Closes the rear of a robot's forearm and carries two servo motors with their gears. Datum: the forearm's roll axis and the housing's rear face, depth to the rear; y right and z up, seen from behind; mm.

- Housing: open to radius 163 at the upper right; M10 screws on radius 184 at −40, −15, 13, 42 and 88 degrees, and at (−78, 169) and (±48, −165).
- Motors at (0, 0) and (−169, 99), faces at depth 96: pilot 130, four M10 on a 165 circle, 12 kg each.
- Gears at depth 48 to 74: 104 across on the axis, 132 at (−68, 87), 88 at the second motor. The middle one turns on a 25 mm pin.
- Screw heads on radius 83 turn at up to depth 12, and their wheel, 285 across, at up to depth 2.
- A reducer 244 across stands at (−216, −79) to depth 51.
- Cable bracket: M8 at (±80, −123) and (±80, −163).
- Oil filling; access to the second motor's gear, under a 62 × 118 mm cover with four M8 screws.
- 300 a year.

The case hangs behind the robot's elbow, so it is light: A356, sand-cast with cores, because it is a deep box with an irregular outline. Walls are 12 mm, but 8 mm in the corner below the middle gear, and the rim is 5 mm thick over the recess. The rear wall is 18 mm, which takes the motors' 17 mm deep M10 threads and holds the idler's pressed pin. The drill's point breaks through the last 1 mm, so the motors' screws go in with thread sealant.

Both faces and the motor pilots are milled from 2 mm of stock. The screws' clearance holes alone place the case, so it still needs dowels. The 130 mm pilot hole lets the second motor come out with its 88 mm gear on the shaft. Both pilot holes are 20 mm deep and reach depth 76, because the cut round the reducer runs in front of the second one and reaches depth 68; that leaves 8 mm of metal. Holes 30 mm deep would meet the cut in a slot 47 mm long and up to 6.7 mm wide, and let the oil out.

A round cut leaves 4 mm of air about the neighbouring reducer. This gap also joins the gear room to the outside, and left open it would let the oil out. So a strip of oil-proof rubber, 5 mm thick, is bonded into the cut at depth 15 to 20 and run down to the housing at both ends; the reducer squeezes it by 1 mm. Two more ways out lie beside the case. The reducer's four empty 9 mm screw holes over the open housing get plugs, bonded in flush. The housing's designer is asked to leave out the 6 mm wide slot in the rim of the reducer's seat, for with it the oil would still run out there. A recess 15 mm deep clears the turning screw heads. Five screws hold a 20 mm rim; three long ones pass through the full 96 mm in bosses where there is no rim. A 30 × 60 mm window in the side gives access to the pinion, and the oil goes in at an M16 plug on the rim. The plug sits at radius 154, so that its hole ends at radius 162, and the housing is solid outside radius 163. At radius 170 the hole would land on the housing, with only a sliver of about 1 mm open.

The part in build123d (millimetres):

```python
"""Gearcase."""

from build123d import *
from math import acos, cos, degrees, radians, sin

ROLL_Z = 255                            # elbow to axis 4
CLEAR = {5: 5.5, 6: 6.6, 8: 9, 10: 11, 12: 13.5, 16: 17.5, 20: 22}


def around(n, r, start=0, skip=()):
    """n places on a circle of radius r, x and y of the plane."""
    return [Pos(r * cos(radians(start + 360 * k / n)), r * sin(radians(start + 360 * k / n)), 0) for k in range(n) if k not in skip]


def drill(d, depth, places, plane=Plane.XY):
    """Holes into the face that the plane lies on; its z points out of the metal."""
    with Locations(plane):
        with Locations(*places):
            Cylinder(d / 2, depth, align=(Align.CENTER, Align.CENTER, Align.MAX), mode=Mode.SUBTRACT)


BIG, SMALL = 192, 155                   # square flanges
PCD = {BIG: 215, SMALL: 165}
PILOT = {BIG: 180, SMALL: 130}
DRAFT = 1                               # degrees, of the castings' sides
MILL = 2                                # stock on seats that are milled or bored
BARREL_REAR_R = 208
REAR_X = 80
ROLL_MODULE, ROLL_WHEEL, ROLL_PINION = 5, 55, 37
ROLL_AWAY = ROLL_MODULE * (ROLL_WHEEL + ROLL_PINION) / 2
ROLL_ANGLE = 200                        # of motor 4 about axis 4
MOTOR4 = (ROLL_AWAY * cos(radians(ROLL_ANGLE)), ROLL_Z + ROLL_AWAY * sin(radians(ROLL_ANGLE)))
PAD4_R = 122
BEND_MODULE, BEND_WHEEL, BEND_IDLER, BEND_PINION = 4, 24, 31, 20      # of the motor of axis 5
IDLER_AWAY, IDLER_MOTOR = BEND_MODULE * (BEND_WHEEL + BEND_IDLER) / 2, BEND_MODULE * (BEND_IDLER + BEND_PINION) / 2
MOTOR5_ANGLE, MOTOR5_AWAY = 149.5, 196
IDLER_ANGLE = MOTOR5_ANGLE - degrees(acos((IDLER_AWAY**2 + MOTOR5_AWAY**2 - IDLER_MOTOR**2) / (2 * IDLER_AWAY * MOTOR5_AWAY)))
MOTOR5, IDLER = [(away * cos(radians(a)), ROLL_Z + away * sin(radians(a))) for away, a in ((MOTOR5_AWAY, MOTOR5_ANGLE), (IDLER_AWAY, IDLER_ANGLE))]
IDLER_BORE = 25
IDLER_DEEP = 18
MOTOR5_X = 176
CASE_PLACES = [Pos(184 * cos(radians(a)), ROLL_Z + 184 * sin(radians(a))) for a in (-40, -15, 13, 42, 88)]      # screws on the gearcase's rim
LONG_PLACES = [Pos(-78, 424), Pos(-48, 90), Pos(48, 90)]       # and through its whole depth
LOOK_BACK = Plane(origin=(0, 0, 0), x_dir=(0, 1, 0), z_dir=(1, 0, 0))      # x is the robot's y, y its z
LOOK_FRONT = Plane(origin=(0, 0, 0), x_dir=(0, -1, 0), z_dir=(-1, 0, 0))
CASE4_T = 46


def tip_radius(module, teeth):
    return module * (teeth / 2 + 1)


CASE_T = MOTOR5_X - REAR_X
CASE_SIDE, SIDE_COVER = -264, (140, 376)
COVER_PLACES = [Pos(x, z) for x in (-19, 19) for z in (-47, 47)]
SIDE_PLACES = [Pos(*SIDE_COVER) * q for q in COVER_PLACES]


def gearcase_outline(inset):
    """y and z, seen from behind."""
    with BuildSketch(mode=Mode.PRIVATE) as s:
        Polygon((CASE_SIDE, 442), (-50, 442), (118, 322), (124, 72), (-104, 72), (-104, 276), (CASE_SIDE, 276), align=None)
        fillet(s.vertices(), 10)
        if inset:
            offset(amount=-inset, kind=Kind.INTERSECTION)
    return s.sketch


CASE_WALL, CASE_FLOOR, CASE_RIM = 12, 18, 20
OIL_PLUG = Pos(154 * cos(radians(62)), ROLL_Z + 154 * sin(radians(62)))        # M16x1.5, on the flange, over the housing's opening
OIL_BOSS = (15, 6)


def make_gearcase(raw=False):
    """Origin on the elbow, x to the rear, y right, z up: the roll axis (axis 4) lies at z = 255, the housing's rear face at x = 80. Motor 4 drives the neighbouring reducer; motor 5, of axis 5, is the second motor. raw: as cast, with stock on the seats and without the holes."""
    more = MILL if raw else 0
    front, back = LOOK_BACK.offset(REAR_X), LOOK_BACK.offset(MOTOR5_X)
    with BuildPart() as p:
        with BuildSketch(front.offset(-more)):
            with Locations((0, ROLL_Z)):
                Circle(BARREL_REAR_R)
            Rectangle(600, 144, mode=Mode.SUBTRACT)
            with Locations((324, 0)):
                Rectangle(400, 210, mode=Mode.SUBTRACT)
        extrude(amount=CASE_RIM + more, taper=DRAFT)
        with BuildSketch(front.offset(CASE_RIM)):
            with Locations(OIL_PLUG):
                Circle(OIL_BOSS[0])
        extrude(amount=OIL_BOSS[1], taper=DRAFT)
        with BuildSketch(front.offset(-more)):
            add(gearcase_outline(0))
        extrude(amount=CASE_T + 2 * more, taper=DRAFT / 2)
        chamfer(p.faces().sort_by(Axis.X)[-1].edges(), 4 + more)
        with BuildPart(mode=Mode.PRIVATE) as room:
            with BuildSketch(front.offset(-more)):
                add(gearcase_outline(CASE_WALL))
                with Locations(MOTOR4):
                    Circle(PAD4_R + 16, mode=Mode.SUBTRACT)
                with Locations(IDLER):
                    Circle(tip_radius(BEND_MODULE, BEND_IDLER) + 4)
                with Locations((CASE_SIDE, SIDE_COVER[1])):      # thicker behind the side cover
                    Rectangle(48, 152, mode=Mode.SUBTRACT)
            extrude(amount=CASE_T - CASE_FLOOR + more)
            drill(28, CASE_T, LONG_PLACES, back)
        add(room.part, mode=Mode.SUBTRACT)
        with BuildSketch(front.offset(-more)):      # round the reducer of axis 4; a rubber strip, bonded in, keeps the oil in
            with Locations(MOTOR4):
                Circle(PAD4_R + 4)
        extrude(amount=CASE4_T + 22 + more, mode=Mode.SUBTRACT)
        with BuildSketch(front.offset(-more)):      # over the heads of the wheel's screws
            with Locations((0, ROLL_Z)):
                Circle(148)
        extrude(amount=15 + more, mode=Mode.SUBTRACT)
        for place in (Pos(*MOTOR5), Pos(0, ROLL_Z)):
            drill(PILOT[SMALL] - 2 * more, CASE_FLOOR + 2 + more, [place], back.offset(more))       # ends short of the cut round the reducer
        with BuildSketch(Plane.XZ.offset(-CASE_SIDE)):          # to the motor's pinion
            with Locations(SIDE_COVER):
                RectangleRounded(30, 60, 8)
        extrude(amount=-30, mode=Mode.SUBTRACT)
        if raw:
            return p.part
        drill(IDLER_BORE, IDLER_DEEP, [Pos(-IDLER[0], IDLER[1])], LOOK_FRONT.offset(CASE_FLOOR - MOTOR5_X))
        for place in (Pos(*MOTOR5), Pos(0, ROLL_Z)):
            drill(10, 17, [place * q for q in around(4, PCD[SMALL] / 2, 45)], back)
        drill(CLEAR[10], CASE_T, LONG_PLACES, back)
        drill(CLEAR[10], CASE_RIM, CASE_PLACES, front.offset(CASE_RIM))
        drill(16, 50, [OIL_PLUG], front.offset(CASE_RIM + OIL_BOSS[1]))
        drill(8, 16, BRACKET_PLACES, back)
        drill(8, 16, SIDE_PLACES, Plane.XZ.offset(-CASE_SIDE))
    return p.part


FRAME_LOW = 81
FRAME_TALL = 62
BRACKET_PLACES = [Pos(x, z) for x in (-80, 80) for z in (FRAME_LOW + 11, FRAME_LOW + FRAME_TALL - 11)]

result = make_gearcase()
```
